- Carries and drives the brush roller of a pool robot; 20,000 a year.
- Datum: the shaft's middle. All places are distances from it, the same at both ends unless noted.
- Runs in plain bushes of 8.06 mm bore, from 145.7 to 151.2 mm.
- The roller's end caps have 8.06 mm bores and slots for 3 mm cross pins, centred at 141 mm.
- One end takes a gear from 151.4 to 159.2 mm: D-bore of 8.1 mm, 6.1 mm across the flat. The other end has a plain spacer there.
- Both ends take a pressed hub: D-bore of 7.92 mm, 5.92 mm across the flat, closed at 170.5 mm. A bead in it, 7.44 mm across, lies at 166.5 mm.
- Torque 1.2 N m at the peak, reversing.
- Always wet with chlorinated water.

Pool water and plain bushes call for 316 stainless. Bright 8 mm bar already has the running size, so only its ends are turned, and the part is passivated afterwards.

It is 339 mm long, which leaves 1 mm to the bottom of each hub. A flat of 18.1 mm at each end leaves 6 mm of height for the D-bores. It stops where the gear's inner face lies, so the gear cannot slide further in. At this section the peak torque gives about 1.2 x 1,200 / 4³ = 22 MPa, which is low for this steel.

A groove 7.4 mm across and 1.3 mm wide takes each hub's bead. The 3 mm pin holes at 141 mm run square to the flats, so one set-up on the mill cuts both. Both ends are alike, and the shaft cannot be fitted the wrong way round.

CAD program (OpenSCAD, mm):

```openscad
// Roller shaft, along z from one end at z = 0; the brief's datum, the shaft's middle, lies at z = 169.5.

$fn = 96;
eps = 0.01;

SIDES = [-1, 1];
SHAFT_D = 8;
SHAFT_CHAMFER = 0.5;
PIN_D = 3;
GEAR_FACE = [3.4, 11.2];
ARM_Y = 148;
SHAFT_FLAT = 6;
ROLLER_SHAFT_Y = 169.5;
ROLLER_PIN_Y = 141;
HUB_GROOVE_D = 7.4;
HUB_GROOVE_W = 1.3;
HUB_GROOVE_Y = 166.5;

// From z = 0, with a flat of the given length toward +y at each end.
module flatted_shaft(length, flats) {
    r = SHAFT_D / 2;
    c = SHAFT_CHAMFER;
    difference() {
        rotate_extrude()
            polygon([[0, 0], [r - c, 0], [r, c], [r, length - c], [r - c, length], [0, length]]);
        for (i = [0, 1])
            translate([0, SHAFT_FLAT, i * length])
                cube([SHAFT_D + 2 * eps, SHAFT_D, 2 * flats[i]], center = true);
    }
}

// Ring that cuts a groove down to HUB_GROOVE_D, centred on z = 0.
module hub_groove() {
    difference() {
        cylinder(r = 5, h = HUB_GROOVE_W, center = true);
        cylinder(d = HUB_GROOVE_D, h = HUB_GROOVE_W + 2 * eps, center = true);
    }
}

ROLLER_FLAT = ROLLER_SHAFT_Y - ARM_Y - GEAR_FACE[0];

difference() {
    flatted_shaft(2 * ROLLER_SHAFT_Y, [ROLLER_FLAT, ROLLER_FLAT]);
    for (side = SIDES) {
        translate([0, 0, ROLLER_SHAFT_Y + side * ROLLER_PIN_Y])
            rotate([90, 0, 0])
                cylinder(d = PIN_D, h = 10, center = true);
        translate([0, 0, ROLLER_SHAFT_Y + side * HUB_GROOVE_Y])
            hub_groove();
    }
}
```
